- Foot of a table-top robot arm; it carries the first joint and lets the supply cable in. Datum: table face and vertical axis.
- Table: four M6 bolts on a 110 mm circle.
- First joint: a 90 mm flange whose face lies 85.5 mm up. Its socket is 76 mm in bore and 7.7 mm deep, with ten M4 cone-point screws 3.8 mm above the face and a 3 mm dowel standing out 3 mm at 35 mm radius, midway between two screws. A 76 x 1 mm O-ring round the spigot's root fills the 1.4 mm chamfer at the socket's mouth and keeps splashes out.
- Power socket: M20x1.5, horizontal, 32 mm up, with a 24 mm face.
- Closing plate below: 94 mm across, 2 mm thick, four M3 screws on an 86 mm circle, over a foam ring 79.6 mm across and 1.5 mm thick.
- Load: 90 N m of bending and 90 N m of twist when a brake catches.
- Splashes and wiping; stay within a 160 mm circle.
- 400 a year.

The base has to spread from a 90 mm neck to bolts on a 110 mm circle and stay hollow for wires. That makes it wider inside than at either opening, so it is gravity die cast in A356 round a sand core, then turned at both ends.

The foot is 129 mm across and the cone's wall about 6 mm. The bolts stand in 14 mm pockets, which keep their heads inside the outline. The arm turns, so the pull is worst when it falls on a single bolt, with the opposite one as pivot: 90 / 0.110 = 820 N.

On top stands a spigot 7.5 mm long with a 6 mm wall; bending stresses it to under 5 MPa. Its ten dimples lie 3.6 mm up, 0.2 mm below the screws, so the cones pull the flange down.

A 9 mm boss gives the M20 socket its thread. Underneath, a 4.5 mm recess takes the plate, and a rebate 1 mm deeper squeezes the foam from 1.5 to 1 mm.

The model, in FreeCAD:

```python
"""Base."""

import math
import FreeCAD as App
import Part
from FreeCAD import Vector


def tan(degrees):
    return math.tan(math.radians(degrees))


SHOULDER_HEIGHT = 150.5
SHOULDER_R, SHOULDER_BRANCH_Z, SHOULDER_LOCKS = 45, 56, 10
LEAD_IN = 0.5
SLIP = 0.02  # play on the radius of a pilot, taken off the shaft
PITCHES = {2: 0.4, 2.5: 0.45, 3: 0.5, 4: 0.7, 5: 0.8, 6: 1, 8: 1.25}
CLEAR = {2: 2.4, 2.5: 2.9, 3: 3.4, 4: 4.5, 5: 5.5, 6: 6.6}
POINT = 140  # carbide drills
GAP = 9  # from a housing's face to the shoulder of what it drives
SPIGOT_IN = 7
SPIGOT_WALL = 6
SPIGOT_L = 7.5
SPIGOT_R = SHOULDER_R - SPIGOT_IN
HOLLOW_R = SPIGOT_R - SPIGOT_WALL
LOCK_Z = 3.8
DIMPLE_D, DIMPLE_PILOT, DRAW = 4.2, (1.6, 2), 0.2  # each dimple lies by DRAW nearer the shoulder than its screw, whose cone so draws the faces together
DOWEL_D = 3
DOWEL_OUT = 3
DOWEL_MOUTH = 3.6
GASKET_GAP = 1
BASE_R, BASE_SKIRT, BASE_NECK, BASE_BLENDS = 64.5, 17, 76, (45, 25)
BASE_H = SHOULDER_HEIGHT - SHOULDER_BRANCH_Z - GAP
BOLT_CIRCLE, BOLT_M, POCKET_D, POCKET_Z = 55, 6, 14, 12  # four M6 bolts on a 110 mm circle
LIP_CIRCLE, LIP_D, LIP_HEIGHT = 60, 6, 23  # each pocket's feather edge is cut back
BASE_WALL, LEDGE_R, LEDGE_Z, POCKET_BOSS = 6, 37, 14, 11.5
COVER_R = 47
COVER_RECESS = 4.5
COVER_CIRCLE = 43
COVER_M = 3
COVER_THREAD = 7
REBATE_R = 40  # for the cover's gasket, inside its screws
INLET_Z = 32
INLET_X = 55.5
INLET_M = 20
INLET_FACE = 25
INLET_WALL = 9

ORIGIN = Vector(0, 0, 0)
X, Y, Z = Vector(1, 0, 0), Vector(0, 1, 0), Vector(0, 0, 1)


def spaced(count, start=0):
    return [start + 360 * k / count for k in range(count)]


def around(shape, angles):
    """Copies of a shape, turned about the z axis."""
    return [shape.rotated(ORIGIN, Z, a) for a in angles]


def turned(points):
    """A round piece from its half section of (r, z) corners; a third number rounds that corner."""
    corners = []
    for before, here, after in zip(points[-1:] + points[:-1], points, points[1:] + points[:1]):
        corner = Vector(here[0], 0, here[1])
        if len(here) == 2:
            corners.append((corner, corner, []))
            continue
        radius = here[2]
        back = (Vector(before[0], 0, before[1]) - corner).normalize()
        ahead = (Vector(after[0], 0, after[1]) - corner).normalize()
        half = back.getAngle(ahead) / 2
        reach = radius / math.tan(half)
        start, end = corner + back * reach, corner + ahead * reach
        middle = corner + (back + ahead).normalize() * (radius / math.sin(half) - radius)
        corners.append((start, end, [Part.Arc(start, middle, end).toShape()]))
    edges = []
    for (start, end, arc), following in zip(corners, corners[1:] + corners[:1]):
        edges += arc
        edges.append(Part.LineSegment(end, following[0]).toShape())
    return Part.Face(Part.Wire(edges)).revolve(ORIGIN, Z, 360)


def tap_drill(m):
    return round(m - PITCHES[m], 2)


def drill_depth(m, thread):
    """A blind hole is drilled past its thread."""
    return round(thread + 3.2 * PITCHES[m], 1)


def tapped(m, thread):
    """A blind tapped hole, down from z = 0."""
    core, deep = tap_drill(m) / 2, drill_depth(m, thread)
    return turned([(0, 0), (m / 2, 0), (m / 2, -thread), (core, -thread), (core, -deep), (0, -deep - core / tan(POINT / 2))])


def countersunk(mouth, d, depth):
    """A drilled hole with a 90 degree mouth at z = 0; the tool stands 1 mm proud."""
    return turned([(0, 1), (mouth / 2 + 1, 1), (d / 2, (d - mouth) / 2), (d / 2, -depth), (0, -depth - d / 2 / tan(POINT / 2))])


def spigot():
    """The male half of a coupling, standing on its shoulder."""
    r = SPIGOT_R - SLIP
    part = turned([(0, 0), (r, 0), (r, SPIGOT_L - LEAD_IN), (r - LEAD_IN, SPIGOT_L), (0, SPIGOT_L)])
    dimple = countersunk(DIMPLE_D, *DIMPLE_PILOT).rotated(ORIGIN, Y, 90).translated(Vector(r, 0, LOCK_Z - DRAW))
    dowel = countersunk(DOWEL_MOUTH, DOWEL_D + 2 * SLIP, DOWEL_OUT + 2).translated(Vector(SPIGOT_WALL / 2 - SPIGOT_R, 0, SPIGOT_L))
    return part.cut(around(dimple, spaced(SHOULDER_LOCKS, 180 / SHOULDER_LOCKS)) + [dowel])


def base_r(z):
    """The cone of the base at that height."""
    return BASE_R - (BASE_R - SHOULDER_R) * (z - BASE_SKIRT) / (BASE_NECK - BASE_SKIRT)


def base_skin():
    return turned([(0, 0), (BASE_R, 0), (BASE_R, BASE_SKIRT, BASE_BLENDS[0]), (SHOULDER_R, BASE_NECK, BASE_BLENDS[1]),
                   (SHOULDER_R, BASE_H), (0, BASE_H)])


def base_room():
    """The cored inside of the base, between the bosses of its bolt pockets and its socket."""
    neck = BASE_H - 8
    room = turned([(0, 0), (LEDGE_R, 0), (LEDGE_R, LEDGE_Z, 3), (base_r(LEDGE_Z + 6) - BASE_WALL, LEDGE_Z + 6, 3),
                   (base_r(neck) - BASE_WALL, neck - 3, 3), (HOLLOW_R, neck + 2, 3),
                   (HOLLOW_R, BASE_H + SPIGOT_L), (0, BASE_H + SPIGOT_L)])
    boss = Part.makeCylinder(POCKET_BOSS, BASE_H, Vector(BOLT_CIRCLE, 0, 0))
    room = room.cut(around(boss, spaced(4, 45)))
    return room.cut(Part.makeCylinder(INLET_FACE / 2 + 3, 2 * INLET_WALL, Vector(INLET_X - INLET_WALL, 0, INLET_Z), X))


def make_base():
    part = base_skin().fuse(spigot().translated(Vector(0, 0, BASE_H))).removeSplitter()
    part = part.cut(base_room())
    part = part.cut(Part.makeCylinder(COVER_R + 0.5, COVER_RECESS))
    part = part.cut(Part.makeCylinder(REBATE_R, COVER_RECESS + GASKET_GAP))

    pocket = Part.makeCylinder(POCKET_D / 2, BASE_H, Vector(BOLT_CIRCLE, 0, POCKET_Z))
    bolt = Part.makeCylinder(CLEAR[BOLT_M] / 2, BASE_H, Vector(BOLT_CIRCLE, 0, -1))
    lip = Part.makeCylinder(LIP_D / 2, BASE_H, Vector(LIP_CIRCLE, 0, LIP_HEIGHT))
    for tool in (pocket, bolt, lip):
        part = part.cut(around(tool, spaced(4, 45)))

    screw = tapped(COVER_M, COVER_THREAD).rotated(ORIGIN, X, 180).translated(Vector(COVER_CIRCLE, 0, COVER_RECESS))
    part = part.cut(around(screw, spaced(4)))

    inlet = Vector(INLET_X, 0, INLET_Z)
    part = part.cut(Part.makeCylinder(INLET_FACE / 2, 12, inlet, X))
    part = part.cut(Part.makeCylinder(INLET_M / 2, INLET_WALL + 2, inlet, -X))
    return part.removeSplitter()


result = make_base()
Part.show(result)
```
